A camera gimbal's curved yoke runs between pairs of small flanged bearings. Each pair shares one axle, which also holds two head plates apart. Distances are along the axle from the front plate's inner face.

- Rear plate's inner face: 31.4 mm. Both plates are 2 mm thick, with 3.2 mm holes for M3 screws 8 mm long. For four of the six axles the holes are slots, 3.2 by 4.2 mm, in which the axle is set against the yoke before its screws are tightened.
- Bearings: 5 mm bore, 5 mm wide; inner ring 6.9 mm outside.
- Front bearing: from 3 to 8 mm, fixed on the axle.
- Rear bearing: from 17.4 to 22.4 mm, free to slide.
- A coil spring, 5.4 mm inside, fills the space from the rear bearing to the rear plate and pushes with 17 N.
- Radial load: 17 N on the axle.
- 1,800 a year.

One bearing must stay put while the other follows its spring, so the axle has two fits. It is turned from 6061-T6. A 6.8 mm shoulder, 3 mm long, sets the front bearing's place and touches only its 6.9 mm inner ring. Next comes a 5.005 mm seat, 5 mm long, on which that ring is tight.

Over the next millimetre the diameter falls to 4.99 mm and stays there to the rear end. The rear bearing slides on this length, and the spring passes over it with 0.2 mm of clearance all round. All parts go on from the rear, helped by a 0.3 mm chamfer.

The overall length of 31.4 mm spaces the plates. Each end has an M3 thread 7 mm deep, and an 8 mm screw through a 2 mm plate uses 6 mm of it.

The part in build123d (millimetres):

```python
"""Roller axle. It also spaces the two head plates."""

from build123d import *

PLATE = 1.2
M3 = 3
PITCH = {2: 0.4, 3: 0.5, 4: 0.7, 5: 0.8, 46: 0.75}
LEAD_IN = 0.3
AXLE_TAP = 7
ARCH_GAP = 15
BEARING = (5, 11, 5, 12.5)  # F685 flanged bearing: bore, outside, width, flange
TIGHT_JOURNAL = BEARING[0] + 0.005
SLIP_JOURNAL = BEARING[0] - 0.01
BEARING_NECK = (6.8, 3)
SPRING_L = 9
ROLLER_FLANGE_Y = ARCH_GAP / 2 + PLATE + 1
HEAD_FRONT, HEAD_BACK = ROLLER_FLANGE_Y + BEARING_NECK[1], ROLLER_FLANGE_Y + SPRING_L
HIGH = (Align.CENTER, Align.CENTER, Align.MAX)


def tapped(d, depth):
    """A blind tapped hole, down from z = 0, with the tap drill running on."""
    with BuildPart() as hole:
        Cylinder(d / 2, depth, align=HIGH)
        Cylinder((d - PITCH[d]) / 2, depth + 2 * PITCH[d], align=HIGH)
    return hole.part


def turned(points):
    """A solid of revolution about z from radii and heights."""
    with BuildPart() as solid:
        with BuildSketch(Plane.XZ):
            with BuildLine():
                Polyline(*points, close=True)
            make_face()
        revolve(axis=Axis.Z)
    return solid.part


AXLE_L = HEAD_FRONT + HEAD_BACK


def axle_profile():
    """Radii and heights from the front head plate: shoulder, tight seat, and the journal on which the rear roller slides."""
    neck, tight, slip, seat_end = BEARING_NECK[0] / 2, TIGHT_JOURNAL / 2, SLIP_JOURNAL / 2, BEARING_NECK[1] + BEARING[2]
    return [(neck, 0), (neck, BEARING_NECK[1]), (tight, BEARING_NECK[1]), (tight, seat_end), (slip, seat_end + 1), (slip, AXLE_L - LEAD_IN), (slip - LEAD_IN, AXLE_L)]


with BuildPart() as axle:
    add(turned([(0, 0), *axle_profile(), (0, AXLE_L)]))
    with Locations(Pos(0, 0, AXLE_L), Rot(180, 0, 0)):
        add(tapped(M3, AXLE_TAP), mode=Mode.SUBTRACT)

result = axle.part
```
